Six socket contacts, each 1.9 mm across and 6.3 long, have to plug together onto a row of 1 mm pins in a motor's wall. Zero height is the wall's outer face; zero along the row is the middle of its window, 21.6 by 4.3 with round ends. The pins stand at -8.5, -4.8, -1.1, 2.6, 5.7 and 8.5 and end 1.0 below the face. The first three carry 200 V phases, then come earth and two 24 V ways. Below them the pins' carrier has its shoulder at -6.4, with a tongue 19.2 by 2.2 and 1.5 high around the row. Outside, a cap filled with resin covers the block; its roof lies at 5.3 and its inside is 23.6 wide. The cap must push the block home. No resin may run into the contacts. Yearly need: 10,000.

Six fine holes in a row between live phases call for a moulding in flame-retardant PBT, with a core pin for each contact.

The body is 21.4 by 4.1, which leaves 0.1 all round in the window. A groove in its nose, 19.3 by 2.3, covers the carrier's tongue, so that a spark toward the motor's wall would have to creep round the step rather than straight across a joint. The contacts sit in bores of 2.0, 6.3 deep, with 1.7 of plastic between phases and 0.8 between the two 24 V ways. A lip 0.8 thick with a 1.2 hole stops each contact and guides its pin, which then enters by 3 mm.

Outside the wall the head widens to 23.3. Two ears, 1.4 thick, rise from its ends to the cap's roof, so plugging force goes from cap to block and not through the wires. The contacts are glued in before the resin is poured, which closes the bores.

The part in OpenSCAD (millimetres):

```openscad
// Outlet insert. The outlet's plug: its groove covers the carrier's tongue, and its ears stand in the cap's rear corners.
//
// Z runs outward from the motor's axis, so the wall's outer face is at Z = 40; X runs along the row from the window's middle.

$fn = 96;
eps = 0.01;

FRAME = 80;  // across the flange and the body
WINDOW_W = 21.6;
WINDOW_H = 4.3;
// W, U, V, earth, brake plus, brake minus
WAYS = [-8.5, -4.8, -1.1, 2.6, 5.7, 8.5];  // 2.5 of creepage between the phases, 3 to the housing
TERMINAL_PLAY = 0.1;
SHOULDER_X = 33.6;
TONGUE_W = 19.2;
TONGUE_T = 2.2;
TONGUE_H = 1.5;
SOCKET_CONTACT_D = 1.9;
OUTLET_SOCKET_L = 6.3;
SOCKET_LIP = 0.8;
LIP_HOLE_D = 1.2;
INSERT_HEAD_W = 23.3;
INSERT_HEAD_T = 1.2;
INSERT_EAR_T = 1.4;
CAP_SHOULDER = 5.5;
CAP_WALL = 1.7;
CAP_DRAFT = 1;
GASKET_T = 1.5;

GROOVE_FLOOR_X = SHOULDER_X + TONGUE_H + TERMINAL_PLAY;
OUTLET_SOCKET_X = GROOVE_FLOOR_X + SOCKET_LIP;
INSERT_TOP_X = OUTLET_SOCKET_X + OUTLET_SOCKET_L;

width = WINDOW_W - 2 * TERMINAL_PLAY;
height = WINDOW_H - 2 * TERMINAL_PLAY;
head_x = INSERT_TOP_X - INSERT_HEAD_T;
nose_x = SHOULDER_X + TERMINAL_PLAY;
roof_x = FRAME / 2 + GASKET_T + CAP_SHOULDER - CAP_WALL;

// Narrows by the draft from z = 0 up, with a straight root of eps below.
module oval(width, height, length, draft) {
    r = height / 2;
    hull()
        for (x = [-1, 1] * (width - height) / 2)
            translate([x, 0, 0]) {
                translate([0, 0, -eps])
                    cylinder(r = r, h = eps);
                cylinder(r1 = r, r2 = r - length * tan(draft), h = length);
            }
}

module discs(diameter, z, length) {
    for (x = WAYS)
        translate([x, 0, z])
            cylinder(d = diameter, h = length);
}

// The head with its two ears, drafted on all four sides.
module head() {
    outer = INSERT_HEAD_W / 2;
    inner = outer - INSERT_EAR_T;
    side = height / 2;
    lean = (roof_x - INSERT_TOP_X) * tan(CAP_DRAFT);

    intersection() {
        rotate([90, 0, 0])
            linear_extrude(height = 2 * height, center = true)
                polygon([
                    [-outer, head_x], [outer, head_x],
                    [outer, INSERT_TOP_X], [outer - lean, roof_x],
                    [inner + lean, roof_x], [inner, INSERT_TOP_X],
                    [-inner, INSERT_TOP_X], [-inner - lean, roof_x],
                    [-outer + lean, roof_x], [-outer, INSERT_TOP_X]
                ]);
        rotate([90, 0, 90])
            linear_extrude(height = 2 * INSERT_HEAD_W, center = true)
                polygon([
                    [-side, head_x], [side, head_x],
                    [side, INSERT_TOP_X], [side - lean, roof_x],
                    [-side + lean, roof_x], [-side, INSERT_TOP_X]
                ]);
    }
}

module insert() {
    difference() {
        union() {
            head();
            translate([0, 0, head_x])
                mirror([0, 0, 1])
                    oval(width, height, head_x - nose_x, 0.5);
        }
        translate([0, 0, nose_x])
            oval(TONGUE_W + TERMINAL_PLAY, TONGUE_T + TERMINAL_PLAY, GROOVE_FLOOR_X - nose_x, CAP_DRAFT);
        discs(LIP_HOLE_D, GROOVE_FLOOR_X - eps, SOCKET_LIP + 2 * eps);
        discs(SOCKET_CONTACT_D + TERMINAL_PLAY, OUTLET_SOCKET_X, OUTLET_SOCKET_L + eps);
    }
}

insert();
```
